- A bench's height-adjusting leg slides in its post. This part guides the leg at the post's mouth and keeps painted steel off painted steel.
- Datum: the post's lower end. The post is 42 mm square tube with a 1.5 mm wall and 2.5 mm inner corners; it may be pierced. It is welded tube: allow 1 mm for the seam that stands up inside.
- The lowest adjusting hole in the post, 9 mm across, is centred 34 mm up. A stud passes through it.
- The leg is 35 mm square, plus about 0.08 mm of powder a side. It must slide by hand without sticking.
- At the lowest setting the top of a round floor tube lies 13 mm below the datum. If the leg is pushed further, this part meets the tube.
- Sideways load from the leg: up to 1.4 kN at proof.
- 30,000 a year, for indoor use.

Sliding on paint calls for a hard, slippery plastic, so this is moulded in PA6. The bore is 35.9 mm at the post's mouth and opens half a degree each way from there, so the core pins draw from both ends. The 0.9 mm of play leaves room for the powder, for the post squeezing the bush and for nylon's swelling.

The stem goes 29 mm up, which stops it half a millimetre short of the adjusting hole. The bore's draft keeps the leg off most of that length, so it bears on a strip at the mouth. With that strip some 3 mm high and as wide as the leg's 27 mm flat, 1.4 kN is about 17 MPa; on a side slotted for the seam 15 mm of the flat is left, and it is about 31 MPa, still under the 40 MPa or so at which damp PA6 yields. Slim ribs, four on each side with a lug and two on each of the others, only 0.1 mm over the post's bore, centre it without closing it much.

Between the ribs the stem lies only 0.15 mm from the post's wall at the mouth and 0.4 mm at its top, so a 1 mm seam would push it in and could pinch the leg. The stem's own wall, 1.4 mm at the mouth and 0.9 mm at the top, is too thin for a groove that deep. So a slot 12 mm wide goes right through it, from the collar up, in the middle of each side without a lug. The seam runs up in either slot and stays outside the bore, by 0.55 mm at the mouth and 0.3 mm at the stem's top, so it can't touch the leg there. The post's designer is asked to turn the tube so that its seam lies within 4 mm of the middle of a side without lug holes.

Ribs that light won't hold against a leg being drawn out. Two round lugs do: they snap into 6 mm holes in the post, 21 mm up, each with a flat catch toward the mouth and a ramp for entry.

A 46 mm collar, 7 mm high, covers the post's edge and lands on the floor tube as the end stop. It is cored from below to avoid a thick section.

CAD program (CadQuery, mm):

```python
"""Guide bush. The post's end seats on z = 0, where the bore is narrowest; the collar is cored from below."""

import cadquery as cq

WALL = 1.5
CORNER = 4
DRAFT = 1  # of the mouldings
SOFT_GRIP = 0.8
POST = 42
LEG = 35
COLLAR, COLLAR_H, LID_H = 46, 7, 2
BUSH_L = 29
BUSH_PLAY = 0.9
PLUG_WALL = 1.6
PLUG_GRIP = 0.1
RIB_H = 0.3
RIB_W = 2
RIB_LAND = 3
LUG = 5
LUG_BARB = 0.7
BUSH_LUG = 21
SEAM_SLOT = 12  # the post's seam runs up in one of two


def rounded_block(plane, side, corner, height, taper):
    """A drafted square block with round corners, along the normal of the workplane."""
    profile = cq.Sketch().rect(side, side).vertices().fillet(corner)
    return plane.placeSketch(profile).extrude(height, taper=taper)


def ribbed_stem(side, deep, grip, ribs=4):
    """Goes up from z = 0 into a square tube. A hard stem is centred by its ribs and held by two lugs; a soft one is held by its ribs."""
    inside = side - 2 * WALL
    out, pitch = (inside + grip - RIB_W) / 2, 0.6 * side / (ribs - 1)
    lands = (
        cq.Workplane("XY", origin=(out, 0, 0))
        .rarray(1, pitch, 1, ribs)
        .circle(RIB_W / 2)
        .extrude(RIB_LAND)
    )
    row = lands.union(
        cq.Workplane("XY", origin=(out, 0, RIB_LAND))
        .rarray(1, pitch, 1, ribs)
        .circle(RIB_W / 2)
        .extrude(deep - 2 * RIB_LAND, taper=4 * DRAFT if grip == SOFT_GRIP else 0.6 * DRAFT)
    )
    stem = rounded_block(cq.Workplane("XY"), inside - RIB_H, CORNER - WALL, deep, DRAFT / 2)
    for angle in (0, 90, 180, 270):
        stem = stem.union(row.rotate((0, 0, 0), (0, 0, 1), angle))
    return stem


def snap_lugs(side, deep, aside=0):
    """Two on opposite sides of a stem, each so far aside from the middle."""
    inside, catch = side / 2 - WALL, deep - LUG / 2
    root, tip = inside - 2 * RIB_H, inside + LUG_BARB
    lug = (
        cq.Workplane("YZ", origin=(aside, 0, 0))
        .polyline([(root, catch), (tip, catch), (tip, catch + LUG / 4), (root, catch + LUG)])
        .close()
        .extrude(LUG, both=True)
        .intersect(
            cq.Workplane("XZ", origin=(aside, 0, deep)).circle(LUG / 2).extrude(side / 2, both=True)
        )
    )
    return lug.union(lug.rotate((0, 0, 0), (0, 0, 1), 180))


bore = LEG + BUSH_PLAY
core_plane = cq.Workplane("XY", origin=(0, 0, -COLLAR_H))
core = rounded_block(
    core_plane, COLLAR - 2 * PLUG_WALL, CORNER, COLLAR_H - LID_H, DRAFT
).cut(
    rounded_block(core_plane, POST - 2 * WALL, CORNER - WALL, COLLAR_H - LID_H, -DRAFT)
)

bush = (
    rounded_block(cq.Workplane("YX"), COLLAR, CORNER, COLLAR_H, DRAFT)
    .cut(core)
    .union(ribbed_stem(POST, BUSH_L, PLUG_GRIP))
    .union(snap_lugs(POST, BUSH_LUG))
)
for plane, reach in (("XY", BUSH_L), ("YX", COLLAR_H)):
    bush = bush.cut(rounded_block(cq.Workplane(plane), bore, CORNER - WALL, reach, -DRAFT / 2))

# The seam's slots go through the two sides without lugs, and draw with the upper core pin.
bush = bush.cut(cq.Workplane("XY").rect(POST, SEAM_SLOT).extrude(BUSH_L, taper=-DRAFT))

result = bush
```
